A toothed belt in a 3D printer turns back round an idler at the front of the frame, and this part holds the idler and lets the belt be tensioned. The idler has a 5 mm bore, flanges 15 mm across and a width of 12 mm; its inner rings are 7.6 mm across, and nothing else on its end faces may be touched. The part slides in a pocket 17.2 mm wide and 20.4 mm high, measured along the idler's axis, with an M4 tension screw coming in from the front on the pocket's centre line. The idler's axis stands upright, 5 mm behind the pocket's mouth and 24 mm from its floor; tensioning draws it up to 4 mm inward. Recesses in the mouth, 10.4 mm wide and 4.5 mm deep, let in the screw on which the idler turns: its head up to 13.5 mm above the idler's centre, its nut down to 17 mm below. With both strands at 85 N the belt pulls with 170 N, straight against that screw. The air around it may reach 50 °C. Yearly need: 400.

The pocket sets the outside: 16.8 × 20 mm leaves 0.4 mm of play each way. A 14 mm slot for the idler leaves two cheeks of 3 mm. On each cheek a 1 mm boss tapers to 7.6 mm, so only the inner rings are clamped.

The idler turns on an M5 screw through 5.3 mm holes. Its nut sinks 1.5 mm into one cheek, where a hexagon keeps it from turning. That is the weakest section, about 28 mm². Half the pull gives 85 / 28 = 3 MPa. The screw's head reaches 12.8 mm above the idler's centre and the nut, on the lower cheek, 14.7 mm below, so both enter their recesses.

The solid back takes a heat-set M4 insert for the tension screw, with clearance behind it for the screw's tip. The slot stops 9 mm from the idler's axis, 1.5 mm clear of the flanges.

ASA stands the warm air. The fork is printed standing on its back, so the slot opens upward. The belt then pulls across the layers, which 3 MPa allows.

The part in CadQuery (millimetres):

```python
"""Idler fork."""

import math
import cadquery as cq

CLEAR = {2.2: 2.7, 2.5: 2.9, 2.9: 3.4, 3: 3.4, 4: 4.5, 5: 5.5, 6: 6.6}     # clearance holes, ISO 273 medium
INSERT_L = {3: 4, 4: 6, 5: 6, 6: 8}             # heat-set inserts, in a hole of d + 1
PLAY = 0.4
NYLOC = {4: (7, 5), 5: (8, 6.2), 12: (18, 14.4)}      # self-locking nuts, M5 to ISO 7040: flats, height
SPACER_BORE = 5.3
IDLER_H = 12
SHAFT_BEARING = (5, 7.6, 13, 4)
FORK = (16.8, 20)
FORK_BACK = -20
FORK_BOSS, FORK_NUT_SUNK = 1, 1.5               # the bosses bear on the idler's inner rings only


def make_idler_fork():      # origin in the idler's centre
    width, high = FORK
    fork = (
        cq.Workplane("XY")
        .polyline([
            (width / 2, FORK_BACK), (width / 2, 2), (4, 6.5),
            (-4, 6.5), (-width / 2, 2), (-width / 2, FORK_BACK),
        ])
        .close()
        .extrude(high / 2, both=True)
    )
    slot = cq.Workplane("XY").box(width, 16, IDLER_H + 2 * FORK_BOSS).translate((0, -1, 0))
    fork = fork.cut(slot)

    ring, face = SHAFT_BEARING[1] / 2, IDLER_H / 2
    boss = (
        cq.Workplane("XZ")
        .polyline([(0, face), (ring, face), (ring + FORK_BOSS, face + FORK_BOSS), (0, face + FORK_BOSS)])
        .close()
        .revolve(360, (0, 0, 0), (0, 1, 0))
    )
    fork = fork.union(boss).union(boss.mirror("XY"))

    nut = (
        cq.Workplane("XY", origin=(0, 0, -high / 2))
        .polygon(6, (NYLOC[5][0] + PLAY) / math.cos(math.pi / 6))
        .extrude(FORK_NUT_SUNK)
    )
    bore = cq.Workplane("XY").circle(SPACER_BORE / 2).extrude(high / 2, both=True)
    fork = fork.cut(nut).cut(bore)

    return (
        fork.faces("<Y").workplane(origin=(0, 0, 0))
        .cboreHole(CLEAR[4], 5, INSERT_L[4])
    )


result = make_idler_fork()
```
